This foot carries one sprung arm of an outdoor robot's bumper on a flat steel wall; 480 are needed a year. Measured out from the wall's face and up from the ground, the 10 mm wide arm turns 10 degrees on a 5 mm cross pin at 20 out and 200 up, and floats 2.25 mm to each side in every second foot, while a 14 mm bush centres it in the others; its heel, 36 to 42 out, rests on the foot at 187 up, and its tail hangs 13 to 24 out, down to 167. On a line 175 up, an M8 × 1 switch comes through the wall behind the tail, and an M12 × 1 plug, its thread ending 38 out, holds the spring in front and stops the tail; M5 screws come through at 163 and 188 up, and at full travel 300 N pushes the arm inward at 283 up.

The foot has to hold pin, switch, spring plug and rest in true relation, so I mill it from one block of 6061-T6 and drill and tap it in a jig. It is 24 mm wide with a 14.5 mm slot: the arm plus its float. That leaves two 4.75 mm cheeks, in which the pin is pressed.

The back wall is 8 mm thick, to give the M5 screws and the switch enough thread. The push tips the foot about its upper edge, 195 up: 300 × 88 = 26.4 N m, which puts about 790 N on the lower screw, little for an M5.

In front, the slot stops at a solid nose 12 mm thick. Its top, at 187, is the heel's rest, and its thread takes the plug, which stops the tail with up to 300 × 83 / 25 = 1,000 N. The slot's corners have a 3 mm radius, so a 6 mm cutter can make them.

CAD program (build123d, mm):

```python
"""Bumper foot. x runs outward from the robot's middle, with the wall's face at 414; z runs up from the ground."""

from build123d import *

FORE = (1, 0, 0)
AFT = (-1, 0, 0)
LEFT = (0, 1, 0)
CUT = Mode.SUBTRACT


def seats(points, out):
    """Places of screws: each origin lies where the head bears, with z pointing out of the work."""
    return [Plane(origin=p, z_dir=out).location for p in points]


CHASSIS_END = 414
WALL = 2
DOUBLER_T = 6
ARM_T = 10
PIVOT_X = 434
PIVOT_Z = 200
PIN_D = 5
FOOT_W, FOOT_Z, FOOT_BACK, FOOT_SLOT, FOOT_NOSE, FOOT_LEDGE, SLOT_R = 24, (157, 210), 422, 446, 458, 187, 3
ARM_FLOAT = 2.25
SPRING_Z = 175
FOOT_SEATS = seats([(CHASSIS_END - WALL - DOUBLER_T, 0, z) for z in (163, 188)], AFT)
PIVOT_SEAT = seats([(PIVOT_X, FOOT_W / 2, PIVOT_Z)], LEFT)
PIN_BORE = PIN_D - 0.03


def outline(points, inset=0):
    """A closed sketch through (u, v) or (u, v, corner radius)."""
    with BuildSketch() as sketch:
        with BuildLine():
            Polyline([p[:2] for p in points], close=True)
        make_face()
        for u, v, radius in (p for p in points if len(p) == 3):
            fillet(sketch.vertices().sort_by_distance((u, v, 0))[0], radius)
        if inset:
            offset(amount=-inset, kind=Kind.INTERSECTION)
    return sketch.sketch


def box(u0, u1, v0, v1, radius=0):
    return [(u, v, radius) if radius else (u, v) for u, v in ((u0, v0), (u1, v0), (u1, v1), (u0, v1))]


def pad(plane, shape, start, end, mode=Mode.ADD, taper=0):
    sketch = outline(shape) if isinstance(shape, list) else shape
    extrude(plane.offset(start) * sketch, end - start, dir=plane.z_dir, taper=taper, mode=mode)


def upright(shape, z0, z1, mode=Mode.ADD):
    pad(Plane.XY, shape, z0, z1, mode)


def across(shape, y0, y1, mode=Mode.ADD):
    pad(Plane.XZ, shape, -y1, -y0, mode)


def rods(places, diameter, start, length, mode=Mode.ADD):
    """Cylinders that begin start below each seat and run on into the work."""
    with Locations([place * Pos(0, 0, -start) for place in places]):
        Cylinder(diameter / 2, length, align=(Align.CENTER, Align.CENTER, Align.MAX), mode=mode)


def holes(places, diameter, depth, start=0):
    rods(places, diameter, start, depth, CUT)


FOOT_OUTLINE = [(CHASSIS_END, FOOT_Z[0]), (FOOT_BACK + 3, FOOT_Z[0], 3), (PIVOT_X, 165, 3), (FOOT_NOSE, 165, 2), (FOOT_NOSE, FOOT_LEDGE + 1),
                (FOOT_SLOT - 1, FOOT_LEDGE + 1, 4), (FOOT_SLOT - 1, FOOT_Z[1], 9), (FOOT_BACK + 6, FOOT_Z[1], 6), (CHASSIS_END, 195)]
FOOT_SLOTS = [box(FOOT_BACK, end, -ARM_T / 2 - ARM_FLOAT, ARM_T / 2 + ARM_FLOAT, SLOT_R) for end in (FOOT_NOSE + 10, FOOT_SLOT)]  # above and below the ledge
SENSOR_THREAD, PLUG_THREAD = seats([(CHASSIS_END, 0, SPRING_Z)], AFT), seats([(FOOT_NOSE, 0, SPRING_Z)], FORE)
PLUG_D = 12

with BuildPart() as part:
    across(FOOT_OUTLINE, -FOOT_W / 2, FOOT_W / 2)
    upright(FOOT_SLOTS[0], FOOT_LEDGE, FOOT_Z[1], CUT)
    upright(FOOT_SLOTS[1], FOOT_Z[0], FOOT_LEDGE, CUT)
    holes(PIVOT_SEAT, PIN_BORE, FOOT_W)
    holes(FOOT_SEATS, 5, FOOT_BACK - CHASSIS_END + 2, WALL + DOUBLER_T)
    holes(SENSOR_THREAD, 8, FOOT_BACK - CHASSIS_END + 2)
    holes(PLUG_THREAD, PLUG_D, FOOT_NOSE - FOOT_SLOT + 3)

result = part.part
```
